We need the beam that stiffens the right-hand runner of a transformer substation's sled. When a crane lifts the station, the sled hangs from two uprights near its middle, and the transformer, about 700 kg with oil, sits behind them. Half of that weight rests on the sled's rear end member, so about 1.7 kN reaches your beam at its rear end.

The runner is a 60 × 60 × 5 angle with one leg flat on the ground and the other upright on the outside. Your beam lies in it, from the upright's rear face (datum) to the end member, 975 mm behind. A cross member meets its inner side over the first 100 mm, and a 150 mm gusset stands on it in the corner with the upright.

Keep two runner holes usable:
- towing, 25 mm, in the upright leg: 880 mm behind the datum, 33 mm above ground
- anchor, 17.5 mm, in the flat leg: 780 mm behind, 28 mm in from the upright leg

Stay below 200 mm height. Outdoors, −45 to +40 °C; 300 a year.

The rear load bends this beam as a cantilever: 1,700 N × 975 mm = 1.66 kNm at the upright. The runner's angle alone has a section modulus of about 4,600 mm³, so it would see 360 MPa and yield.

I use 100 × 50 × 5 channel in S235, web upright. Its modulus is 28,700 mm³, which gives 58 MPa against a yield of 235. Toughness in deep frost is still to be tested.

The web lies flat against the runner's upright leg and the lower flange on its flat leg, so both can be welded along their edges. The open side faces inwards and lets the cross member's end in as far as the web.

The channel is sawn square at 975 mm. Two holes are drilled to match the runner: 25 mm through the web for towing and 17.5 mm through the lower flange for the ground anchor. A shackle can't close through the towing hole itself: the top flange shuts the way over the web, and the beam's end is 95 mm off, while a shackle with a 22 mm pin reaches about 70 mm. Towing therefore needs a 50 × 12 mm flat link on the runner's outside, held by a 24 mm headed pin with a washer and a split pin inside the channel, with the shackle's hole 150 mm behind the pin, clear of the sled. An M24 bolt would pass the hole too, but its nut couldn't be held: the hole's centre is 23 mm above the lower flange and the nut's flat takes 18 of them, which leaves 5 mm for a spanner. I ask the sled's designer to add the link and its pin as loose parts that travel with the station; the beam's 25 mm hole is drawn to take the pin. Only the lower flange has the anchor hole, which makes the part right-handed. It is painted after the frame is welded.

The model, in CadQuery:

```python
"""Right girder. x runs back from the upright's rear face, y down from the web's mid-height (55 mm above ground), z inwards from the web's outer face."""

import cadquery as cq

CHANNEL_W, CHANNEL_H, CHANNEL_T = 100, 50, 5
CLEAR = {3: 3.4, 4: 4.5, 5: 5.5, 6: 6.6, 8: 9, 10: 11, 12: 13.5, 16: 17.5}
SLED_T = 5
SLED_L = 2000
SLED_FRONT = -520
SLED_BACK = SLED_FRONT + SLED_L
TOW_D, TOW_IN, ANCHOR_IN, SLED_GAUGE = 25, 100, 200, 33
LV_D = 400
CROSS_Y = LV_D + 1.5 * CHANNEL_W
BEARER_Y = (CROSS_Y + CHANNEL_W / 2, SLED_BACK - SLED_T)
GIRDER_Y = LV_D + CHANNEL_W  # a channel on each runner carries the transformer when the station hangs on a crane
GIRDER_L = BEARER_Y[1] - GIRDER_Y


def channel_bar(length):
    inside = (
        cq.Workplane("XY", origin=(0, 0, CHANNEL_T))
        .box(length, CHANNEL_W - 2 * CHANNEL_T, CHANNEL_H - CHANNEL_T, centered=(False, True, False))
    )
    return cq.Workplane("XY").box(length, CHANNEL_W, CHANNEL_H, centered=(False, True, False)).cut(inside)


side = 1

tow_hole = (  # takes the towing link's 24 mm pin
    cq.Workplane("XY")
    .center(SLED_BACK - TOW_IN - GIRDER_Y, side * (SLED_T + CHANNEL_W / 2 - SLED_GAUGE))
    .circle(TOW_D / 2)
    .extrude(2 * CHANNEL_T, both=True)
)
anchor_hole = (
    cq.Workplane("XZ", origin=(SLED_BACK - ANCHOR_IN - GIRDER_Y, side * CHANNEL_W / 2, SLED_GAUGE - SLED_T))
    .circle(CLEAR[16] / 2)
    .extrude(2 * CHANNEL_T, both=True)
)

result = channel_bar(GIRDER_L).cut(tow_hole).cut(anchor_hole)
```
